- Floor of a bench washer for laboratory plates; 1,000 a year.
- Datum (mm): housing's rear corner at bench level; x across, y forward, z up. Underside z 8; room x 7–271, y 7–362.
- Plain M3 holes: feet (24,50), (260,37), (24,345), (258,345); controller x 18/111, y 32/104; coupling bracket x 262, y 22/52.
- M3 threads: cross beam x 22/68/116/256, y 127; lift rod (88,127); drive frame x 116, y 148/196/244; valve bridge x 132/244.5, y 31/99; pumps x 160.5/180.5/206.5/226.5, y 205; guide posts x 143, y 37/209/340; rear panel x 40/90/165/215, y 16; housing (258,180), (258,320), (62,345).
- Upright at x 9.5: supply y 75/149, z 65/127; fuse (48,128); M4 earth (46,90).
- Load 165 N; the cross beam takes the lift's tipping.
- Spilt buffer drains beyond x 122; cooling air enters below x 124. Mass limit 2.3 kg.

Nearly all the fixings lie in one plane and the rest on one upright, so a single bent sheet can hold them. It is laser-cut and bent from 1.5 mm stainless 304, which stands spilt buffer. The blank is about 119,000 mm², so it weighs 119,000 x 1.5 x 7.9 / 1,000,000 = 1.4 kg. At 3 mm it would weigh 2.8 kg, over the limit, and the cross beam already takes the tipping.

Edges turned up to 15 mm stiffen the front and both sides. The rear edge stays flat, where the rear panel is fixed. One side rises to z 139 only where the supply and fuse sit, then slopes down to the low edge.

Units with their own threads get 3.4 mm holes for screws from outside. Feet, bracket and controller get 4.2 mm holes for pressed-in nuts and standoffs, because 1.5 mm of sheet holds only three turns of an M3 thread. Four 6 mm holes drain the wet side, and seven slots of 55 x 3 mm let air in.

CAD program (build123d, mm):

```python
"""Chassis."""

from itertools import product as grid
from build123d import *

X = Vector(1, 0, 0)
Z = Vector(0, 0, 1)
CUT = Mode.SUBTRACT
M3 = 3.4
CLINCH = {3: 4.2, 4: 5.4}  # holes for self-clinching nuts and standoffs
THIN = 1.5
TOWER_W = 124
TOP_X = TOWER_W / 2
PILLARS = [(258, 180), (258, 320), (TOP_X, 345)]
FOOT_H = 8
FLOOR_Z = FOOT_H + THIN
FEET = [(24, 50), (260, 37), (24, 345), (258, 345)]
DRAINS = list(grid((162, 228), (60, 160)))  # in the wet bay's floor
PANEL_TABS = [(30, 100), (155, 225)]
SUPPLY, STUD, FUSE = (112, 96), (46, 90), (48, 128)  # y and z on the chassis's tall side
SIDE_X = 8
SUPPLY_HOLES = [(SUPPLY[0] + y, SUPPLY[1] + z) for y, z in grid((-37, 37), (-31, 31))]
BOARD_HOLES = list(grid((18, 111), (32, 104)))
BRIDGE_FEET = list(grid((132, 244.5), (31, 99)))
DISPENSE_PUMP, WASTE_PUMP = (170.5, 205), (216.5, 205)
PUMP_HOLES = [(x + d, y) for x, y in (DISPENSE_PUMP, WASTE_PUMP) for d in (-10, 10)]
BRACKET_HOLES = [(262, 22), (262, 52)]
WEB_X = 103
FRAME_FEET = [(WEB_X + 13, y) for y in (148, 196, 244)]
BAR_X = 143
DRIVER_Y = 192
DRIVER_L = 28
STROKE = 138
NECK_D = 6
POSTS = [DRIVER_Y - STROKE - (DRIVER_L + NECK_D) / 2, DRIVER_Y + (DRIVER_L + NECK_D) / 2, 340]
ROD = (WEB_X - 15, 127)
BEAM_HOLES = [(x, ROD[1]) for x in (22, 68, 116, 256)]


def rods(d, starts, way, length, mode=Mode.ADD):
    add([Solid.make_cylinder(d / 2, length, Plane(start, z_dir=way)) for start in starts], mode=mode)


def holes(d, starts, way, length):
    rods(d, starts, way, length, CUT)


def level(points, z):
    return [(x, y, z) for x, y in points]


def sheet(plane, outline, t, rounded=(), r=3):
    """Flat metal behind the plane; the corners whose numbers are listed are rounded."""
    with BuildSketch() as flat:
        Polygon(*outline, align=None)
        if rounded:
            fillet([flat.vertices().sort_by_distance(outline[k])[0] for k in rounded], r)
    add(Solid.extrude(plane * flat.face(), plane.z_dir * -t))


def fold(a, b, up, t, angle=90):
    """A bend of inside radius t along the edge from a to b, with the sheet on its right seen from up. Gives the flange's plane."""
    plane, width = Plane(a, x_dir=Vector(b) - Vector(a), z_dir=up), (Vector(b) - Vector(a)).length
    edge = Face(Wire.make_polygon([(0, 0, 0), (width, 0, 0), (width, 0, -t), (0, 0, -t)]))
    add(Solid.revolve(plane * edge, angle, Axis(plane.from_local_coords((0, 0, t)), plane.x_dir)))
    return Plane(plane.location * Pos(Z=t) * Rot(X=angle) * Pos(Z=-t))


def flange(a, b, up, t, length, r=3):
    width = (Vector(b) - Vector(a)).length
    sheet(fold(a, b, up, t), [(0, 0), (width, 0), (width, length), (0, length)], t, (2, 3) if r else (), r)


def rectangle(xs, ys):
    return [(xs[0], ys[0]), (xs[1], ys[0]), (xs[1], ys[1]), (xs[0], ys[1])]


PANEL_FEET = [(x, 16) for a, b in PANEL_TABS for x in (a + 10, b - 10)]
FLOOR_HOLES = BEAM_HOLES + [ROD] + FRAME_FEET + BRIDGE_FEET + PUMP_HOLES + [(BAR_X, y) for y in POSTS] + PANEL_FEET + PILLARS

t, (x0, x1), (y0, y1) = THIN, (SIDE_X + 2 * THIN, 267), (10, 357)
with BuildPart() as chassis:
    sheet(Plane.XY.offset(FLOOR_Z), rectangle((x0, x1), (y0, y1)), t)
    flange((x1, y1 - 4, FLOOR_Z), (x1, 75, FLOOR_Z), Z, t, 12)
    flange((x0 + 4, y1, FLOOR_Z), (x1 - 4, y1, FLOOR_Z), Z, t, 12)
    side = fold((x0, 35, FLOOR_Z), (x0, y1 - 4, FLOOR_Z), Z, t)
    sheet(side, [(0, 0), (y1 - 39, 0), (y1 - 39, 12), (200, 12), (130, 128), (0, 128)], t, (2, 3, 4, 5))
    holes(CLINCH[3], level(FEET + BRACKET_HOLES + BOARD_HOLES, FOOT_H), Z, t)
    holes(M3, level(FLOOR_HOLES, FOOT_H), Z, t)
    holes(6, level(DRAINS, FOOT_H), Z, t)
    holes(M3, [(SIDE_X, y, z) for y, z in (*SUPPLY_HOLES, FUSE)], X, t)
    holes(4, [(SIDE_X, *STUD)], X, t)
    for y in range(250, 320, 10):  # air slots
        extrude(Face(Wire.make_polygon(level(rectangle((30, 85), (y, y + 3)), FOOT_H))), t, Z, mode=CUT)

result = chassis.part
```
